Close the underside of an indoor mini quadcopter, hang its battery and carry its camera; 200,000 a year. From the ground under the centre, nose to +y, in mm: frame and canopy sit at z 28.4; guard rings (radius 32.5 to 36.6) centre on (±47.5, ±43), with screws at ±120° and hexagonal peg holes, 1.1 across flats, at ±60° and 180° on radius 34.2, from an inboard line 20° toward midships, and light covers' 1.12 eyes every 60° from 37.25° away from midships on radius 35.15; the rings' struts are open below from where the legs end, on the inboard line from radius 19 (4.9 to 4.2 wide) and at ±120° from radius 10.9 (4.6 to 3.1 wide); canopy screws at (±14.3, 20.5), (±14.3, −18.5) and (±9.1, 44.6), frame bosses of 2.9 at (±10.2, ±12). The battery slides from the tail to y 27.35 on 14.1 wide rails with 16.8 lips, catches reaching x ±12.75 at y 2.5, onto an 8 wide connector at y 28.65; the camera, 10 wide, tilts from level to straight down on 2 mm pins at y 46, z 19.8, under 20 N, with a 2 x 1 friction ring on each pin and frame posts above the pins that end at z 20.9.

One ABS moulding joins these jobs, so battery, camera and rings are located from the same piece. Its plate is 0.92 mm thick.

The battery slot is 14.5 mm wide, which leaves 0.2 mm beside each rail and 1.15 mm of plate under each lip. Its mouth flares at the tail. Gaps in the rim below the plate take the catches.

Two cheeks hold the camera. Their 2.2 mm pin slots are open at the top, so the camera drops in and the mould needs no slide there. The frame's posts then keep the pins down. Two pads behind it stop it at level.

The counterbores of the two nose screws run down to z 14, past the cheeks, which reach down to z 14.5, and cut a groove 0.19 mm deep in each. If they started at z 18, the cheeks would overhang them by that much, and the mould couldn't release them.

Each ring floor has three 1.2 mm pegs that press into the 1.1 mm holes, so two screws a ring are enough. Six 1.2 mm studs a ring grip the light cover's eyes. Countersinks keep the ring screws' heads nearly flush.

The model, in build123d:

```python
"""Lower shell."""

import math
from functools import cache
from build123d import *

THIN_WALL = 0.92
DRAFT = math.tan(math.radians(0.7))
SPLIT = 28.4  # frame and canopy stand on the lower shell here
UNDER = SPLIT - THIN_WALL  # underside of the lower shell, top of the legs
HEAD_D = 2.4
PILOT_D, CLEAR_D, CBORE_D, BOSS_D = 1.1, 1.6, 2.7, 3.0
SIDES = (1, -1)
AXIS_X, AXIS_Y, INBOARD = 47.5, 43, 20
ROTORS = {"front right": (1, 1, -1, 45), "rear right": (1, -1, 1, 50), "rear left": (-1, -1, -1, 100), "front left": (-1, 1, 1, 10)}
RING_IN = 32.5
RING_OUT = 36.6
COVER_GAP = (-36.5, 11)
SOLE_H = 0.75
STUDS = 6
STUD_R = 35.15
STUD_D = 1.2
RING_BOSS_R = 34.2
PEG_ANGLES = (60, 180, 300)
PEG_L = 2.8
PEG_D = PILOT_D + 0.1
STRUT_ANGLES = (120, 240)
STRUT_ROWS = ((6, 4.9, 31.9), (33, 3.1, 31.2))  # radius, width, top
DUCT_ROWS = ((10, 5.6, 31.7), (19, 5.6, 31.7), (19, 4.9, 31.6), (33, 4.2, 31.6))  # the inboard strut carries the wires
LUG_R = 8.7
LUG_D = 4.4
NOSE_Y = 55.5
NOSE_R = 110
STERN_Y = -50.7
HULL_ROWS = (  # y, half width of the top band, half width at the split
    (-57, 8.4, 9.2), (-47, 9.1, 10.9), (-35, 9.5, 13.5), (-22, 9.8, 16.2), (-8, 9.9, 17.6),
    (6, 9.9, 18), (19, 9.9, 17.2), (31, 9.9, 15.4), (44, 9.8, 12.9), (57, 9.5, 11.3))
CORNER_X, CORNER_Y, CORNER_Z = (9.7, 11.3), 53.2, 29.4  # the seam steps up at the corners of the nose
WINDOW_BACK = 53.05
WING_SCREWS = [(s * 14.3, y) for y in (20.5, -18.5) for s in SIDES]
NOSE_SCREWS = [(s * 9.1, 44.6) for s in SIDES]
CHIN_Y, CHIN_Z, CHIN_W, LIP_Z, BELLY_R = 27.5, 17.3, 11.8, 25.3, 1.3
PIVOT_Y = 46
PIVOT_Z = 19.8
DRUM_R = 5.1
DRUM_W = 5
BEZEL_Y = 7.2
PIN_D = 2
PIN_X = 6.6
CHEEK_IN, CHEEK_OUT, CHEEK_R = 5.2, 7.85, 5.3
STOP_X, STOP_Z, STOP_R = (2.8, 4.8), (2.6, 4.3), 6.8  # a stop lug each side
STOP_W, STOP_T, PIN_PLAY = 6.6, 1.6, 0.2
ORING_CORD, ORING_GAP = 1, 0.8  # 2 x 1 friction rings
STOP_Y = PIVOT_Y + STOP_Z[1]
LID_Z = 26.45
RAIL_X = 7.05
FLARE = 1.3
GRIP_Y = (-9, 5)
RIM_X = (11.95, 12.9)
RIM_Y = -22
CATCH_Y = 2.5
CONTACT_Z = 22.3
FLOAT = 0.2
BOARD_SCREWS = [(s * 10.2, e * 12) for e in SIDES for s in SIDES]


def rotor_axis(name):
    """The rotor's axis, with +x along its inboard strut."""
    side, end = ROTORS[name][:2]
    return Location((side * AXIS_X, end * AXIS_Y, 0), (0, 0, ring_angle(name, -INBOARD)))


def ring_angle(name, angle):
    """A ring's own angle as an angle from the product's x axis."""
    side, end = ROTORS[name][:2]
    return (180 if side > 0 else 0) - side * end * angle


def ring_at(name, angle=None):
    side, end = ROTORS[name][:2]
    return Location((side * AXIS_X, end * AXIS_Y, 0), (0, 0, 0 if angle is None else ring_angle(name, angle)))


def polar(r, angle):
    return r * math.cos(math.radians(angle)), r * math.sin(math.radians(angle))


def turned(profile, arc=360):
    """A profile of (r, z) revolved about z, evenly to both sides of +x."""
    with BuildPart() as p:
        with BuildSketch(Plane.XZ.rotated((0, 0, -arc / 2 if arc < 360 else 0))):
            Polygon(*profile, align=None)
        revolve(axis=Axis.Z, revolution_arc=arc)
    return p.part


def post(d, root, tip, draft=DRAFT):
    """A boss or core pin on the z axis, d across at its tip and thicker toward its root."""
    return turned([(0, root), (d / 2 + draft * abs(tip - root), root), (d / 2, tip), (0, tip)])


def pad(x, y, root, tip, draft=DRAFT, r=0):
    """A rib, pad or pocket that spans x and y at its tip and grows toward its root."""
    with BuildPart() as p:
        for z, grow in ((root, draft * abs(tip - root)), (tip, 0)):
            with BuildSketch(Plane.XY.offset(z)), Locations((sum(x) / 2, sum(y) / 2)):
                size = abs(x[1] - x[0]) + 2 * grow, abs(y[1] - y[0]) + 2 * grow
                RectangleRounded(*size, r + grow) if r else Rectangle(*size)
        if draft:
            loft(ruled=True)
        else:
            extrude(p.pending_faces[0], amount=tip - root, dir=(0, 0, 1))
    return p.part


def brick(x, y, z):
    with BuildPart() as p:
        with Locations((sum(x) / 2, sum(y) / 2, sum(z) / 2)):
            Box(*(abs(b - a) for a, b in (x, y, z)))
    return p.part


def both_sides(half):
    """An outline from its right half."""
    return [*half, *((-u, v) for u, v in reversed(half) if u)]


def ruled(*sections):
    """A solid with straight sides through (plane, outline) sections."""
    with BuildPart() as p:
        for plane, outline in sections:
            with BuildSketch(plane):
                Polygon(*outline, align=None)
        loft(ruled=True)
    return p.part


def trough(radius, *sections):
    """A tub along y with round lower edges, through sections of (y, half width at the top, floor, top)."""
    with BuildPart() as p:
        for y, half, floor, top in sections:
            with BuildSketch(station(y)) as s:
                Polygon(*both_sides([(half - DRAFT * (top - floor), floor), (half, top)]), align=None)
                fillet(s.vertices().group_by(Axis.Y)[0], radius)
        loft(ruled=True)
    return p.part


def across(outline, half):
    """A side view of (y, z) extruded to both sides of the centre plane."""
    with BuildPart() as p:
        with BuildSketch(Plane.YZ):
            Polygon(*outline, align=None)
        extrude(amount=half, both=True)
    return p.part


def station(y):
    return Plane.XZ.offset(-y)


def countersink():
    sink = (HEAD_D - CLEAR_D) / 2 + 0.1
    return turned([(0, UNDER - 1), (HEAD_D / 2 + 0.1, UNDER - 1), (HEAD_D / 2 + 0.1, UNDER + 0.1), (CLEAR_D / 2, UNDER + 0.1 + sink), (CLEAR_D / 2, SPLIT + 1), (0, SPLIT + 1)])


def ring_screws():
    return [polar(RING_BOSS_R, angle) for angle in STRUT_ANGLES]


def ring_pegs():
    return [polar(RING_BOSS_R, angle) for angle in PEG_ANGLES]


def nose_limit(inset=0.0):
    """All that lies behind the bowed face of the nose, which leans back from the split both ways."""
    r = NOSE_R - inset
    return Location((0, NOSE_Y - NOSE_R, 0), (0, 0, 90)) * turned([(0, 10), (r - 0.4, 10), (r, SPLIT), (r - 0.7, 46), (0, 46)], 359)


def chin_z(y):
    return CHIN_Z + (LIP_Z - CHIN_Z) * (y - CHIN_Y) / (NOSE_Y - CHIN_Y)


@cache
def chin(inset=0.0):
    """The wedge under the nose; with an inset, the room in it."""
    top = SPLIT + bool(inset)
    ends = (CHIN_Y - 1, CHIN_W + 0.05), (HULL_ROWS[-1][0], HULL_ROWS[-1][2] + 0.15)
    with BuildPart() as p:
        add(trough(BELLY_R - inset, *[(y, half - inset, chin_z(y) + 1.04 * inset, top) for y, half in ends]))
        add(nose_limit(inset), mode=Mode.INTERSECT)
        add(across([(CHIN_Y + inset - DRAFT, SPLIT + 1), (CHIN_Y + inset + 12 * DRAFT, SPLIT - 12), (0, SPLIT - 12), (0, SPLIT + 1)], 20), mode=Mode.SUBTRACT)
    return p.part


def cheek():
    """The right cheek of the camera, leaning out by the draft."""
    with BuildPart() as p:
        with BuildSketch(Plane.YZ.offset(CHEEK_IN - 0.3)):
            with BuildLine():
                foot = CenterArc((PIVOT_Y + 0.3, PIVOT_Z), CHEEK_R, 194, 156)
                Polyline(foot @ 1, (PIVOT_Y + 6.6, 26), (PIVOT_Y - 6.8, 26), foot @ 0)
            make_face()
        extrude(amount=CHEEK_OUT - CHEEK_IN + 0.3)
        fillet(p.faces().sort_by(Axis.X)[-1].edges().sort_by(Axis.Z)[:-1], 1.2)
    return p.part.rotate(Axis((CHEEK_OUT, 0, PIVOT_Z), (0, 1, 0)), 0.7)


def camera_bay():
    """The opening between the cheeks, with the slots for the friction rings and the pins."""
    with BuildPart() as p:
        add(pad((-CHEEK_IN + 0.07, CHEEK_IN - 0.07), (PIVOT_Y - DRUM_R - 0.2, PIVOT_Y + BEZEL_Y + 0.3), SPLIT + 1, 13))
        for width, reach in ((PIN_D + 2 * ORING_CORD + 0.6, DRUM_W + ORING_GAP), (PIN_D + PIN_PLAY, PIN_X + 0.3)):
            with BuildSketch(Plane.YZ):
                with Locations((PIVOT_Y, PIVOT_Z)):
                    Circle(width / 2)
                    Polygon(*both_sides([(width / 2, 0), (width / 2 + 7 * DRAFT, 7)]), align=None)
            extrude(amount=reach, both=True)
    return p.part


def blade_notch():
    return pad((-2.4, 2.4), (CHIN_Y - 0.3, CHIN_Y + 1.3), SPLIT + 1, CONTACT_Z - 1.3)


def slot_mouth():
    """The flare that leads the battery's rails into their slot; it is longer on top, so that it also lifts them."""
    x = RAIL_X + 0.2
    return ruled(*[(Plane.XY.offset(z), both_sides([(x + wide, STERN_Y - 0.2), (x - 0.1, STERN_Y + long)])) for z, wide, long in ((UNDER - 0.1, FLARE - 0.3, 3), (SPLIT + 0.1, FLARE + 0.2, 7))])


def nose_counterbores():
    """They run down past the cheeks, so that the mould releases them."""
    return [Pos(x, y) * post(CBORE_D, 14, UNDER) for x, y in NOSE_SCREWS]


def stud(d, height):
    return turned([(0, SPLIT - 0.1), (d / 2, SPLIT - 0.1), (d / 2, SPLIT + height - 0.3), (d / 2 - 0.2, SPLIT + height), (0, SPLIT + height)])


def cover_at(name):
    return ring_at(name, 180 + sum(COVER_GAP) / 2)


def stud_angles():
    """Where the light cover is fixed, from the middle of its arc."""
    return [360 / STUDS * (k + 0.5) for k in range(STUDS)]


@cache
def ring_floor():
    """The floor of one ring with the covers of its three struts, and the pegs that hold it to the ring."""
    with BuildPart() as p:
        add(turned([(RING_IN, SPLIT), (RING_IN + 0.05, UNDER + 0.4), (RING_IN + 0.4, UNDER), (RING_OUT - 0.7, UNDER), (RING_OUT, UNDER + 0.5), (RING_OUT + 0.05, SPLIT)]))
        with BuildSketch(Plane.XY.offset(UNDER)):
            (r0, w0, _), (r1, w1, _) = DUCT_ROWS[2:]
            Polygon((r0 + 0.15, -w0 / 2), (r1, -w1 / 2), (r1, w1 / 2), (r0 + 0.15, w0 / 2), align=None)
            (r0, w0, _), (r1, w1, _) = STRUT_ROWS
            start = LUG_R + LUG_D / 2 + 0.15
            width = w0 + (w1 - w0) * (start - r0) / (r1 - r0)
            with Locations(*[Rot(0, 0, angle) for angle in STRUT_ANGLES]):
                Polygon((start, -width / 2), (r1, -w1 / 2), (r1, w1 / 2), (start, width / 2), align=None)
        extrude(amount=SPLIT - UNDER)
        with Locations(*ring_pegs()):
            add(stud(PEG_D, PEG_L))
    return p.part


@cache
def make_lower_shell():
    with BuildPart() as room:
        add(chin(THIN_WALL))
        for x, y in NOSE_SCREWS:
            add(pad((x - math.copysign(2.2, x), math.copysign(14, x)), (y - 2.3, y + 2.3), 20, SPLIT, r=1.9), mode=Mode.SUBTRACT)
        # the camera's level stops, the ribs that back the frame's stop for looking straight down, and the pocket of the battery blades
        for s in SIDES:
            add(brick([s * x for x in STOP_X], (PIVOT_Y - STOP_R - 0.4, PIVOT_Y - 4), (20, PIVOT_Z + STOP_Z[0])), mode=Mode.SUBTRACT)
            add(pad((s * (STOP_W - 1.1), s * STOP_W), (STOP_Y + STOP_T + 0.1, NOSE_Y), 23, UNDER + 0.4), mode=Mode.SUBTRACT)
        add(pad((-5.1, 5.1), (32.75, 33.7), 17, CONTACT_Z + 1), mode=Mode.SUBTRACT)
        for s in SIDES:
            add(pad((s * (4 + FLOAT), s * (4 + FLOAT + 0.95)), (CHIN_Y, 33.65), 17, CONTACT_Z + 1), mode=Mode.SUBTRACT)
        add(brick((-4.4, 4.4), (30, 31), (17, CONTACT_Z - 2)), mode=Mode.SUBTRACT)
    with BuildPart() as p:
        with BuildSketch(Plane.XY.offset(UNDER)):
            with BuildLine():
                for s in SIDES:
                    Spline(*[(s * wide, y) for y, _, wide in HULL_ROWS])
                for y, _, wide in (HULL_ROWS[0], HULL_ROWS[-1]):
                    Line((-wide, y), (wide, y))
            make_face()
            with Locations((0, STERN_Y)):
                Rectangle(40, PIVOT_Y - STERN_Y, align=(Align.CENTER, Align.MIN), mode=Mode.INTERSECT)
            with GridLocations(2 * AXIS_X, 2 * AXIS_Y, 2, 2):
                Circle(RING_OUT - 1, mode=Mode.SUBTRACT)
            with Locations((0, CHIN_Y)):  # the battery's rails hang in this slot
                Rectangle(2 * (RAIL_X + 0.2), 90, align=(Align.CENTER, Align.MAX), mode=Mode.SUBTRACT)
        extrude(amount=SPLIT - UNDER)
        add(chin())
        add([rotor_axis(name) * ring_floor() for name in ROTORS])
        add([cover_at(name) * Pos(polar(STUD_R, angle)) * stud(STUD_D, SOLE_H + 0.35) for name in ROTORS for angle in stud_angles()])
        add(cheek())
        add(mirror(cheek(), Plane.YZ, mode=Mode.PRIVATE))
        for s in SIDES:  # webs between the chin and the front rings
            add(brick((s * (CHIN_W - 0.9), s * (AXIS_X - RING_OUT + 1.9)), (PIVOT_Y - 0.5, WINDOW_BACK), (UNDER, SPLIT)))
        # rim of the battery bay; the catches drop into its gaps
        for s in SIDES:
            for y in ((RIM_Y, CATCH_Y - 0.2), (GRIP_Y[1] + 0.6, CHIN_Y - 1.5)):
                add(brick((s * RIM_X[0], s * RIM_X[1]), y, (LID_Z, UNDER + 0.1)))
        add([room.part, camera_bay(), blade_notch(), slot_mouth(), *nose_counterbores()], mode=Mode.SUBTRACT)
        for s in SIDES:
            add(brick([s * x for x in CORNER_X], (CORNER_Y, NOSE_Y), (UNDER, CORNER_Z)) & nose_limit(0.02))
        with Locations(*NOSE_SCREWS):
            add(post(CLEAR_D, UNDER - 0.5, SPLIT + 1, 0), mode=Mode.SUBTRACT)
        with Locations(*BOARD_SCREWS):
            add(post(BOSS_D + 0.15, UNDER - 0.5, SPLIT + 1, 0), mode=Mode.SUBTRACT)
        with Locations(*WING_SCREWS, *(rotor_axis(name) * Pos(at) for name in ROTORS for at in ring_screws())):
            add(countersink(), mode=Mode.SUBTRACT)
    return p.part


result = make_lower_shell()
```
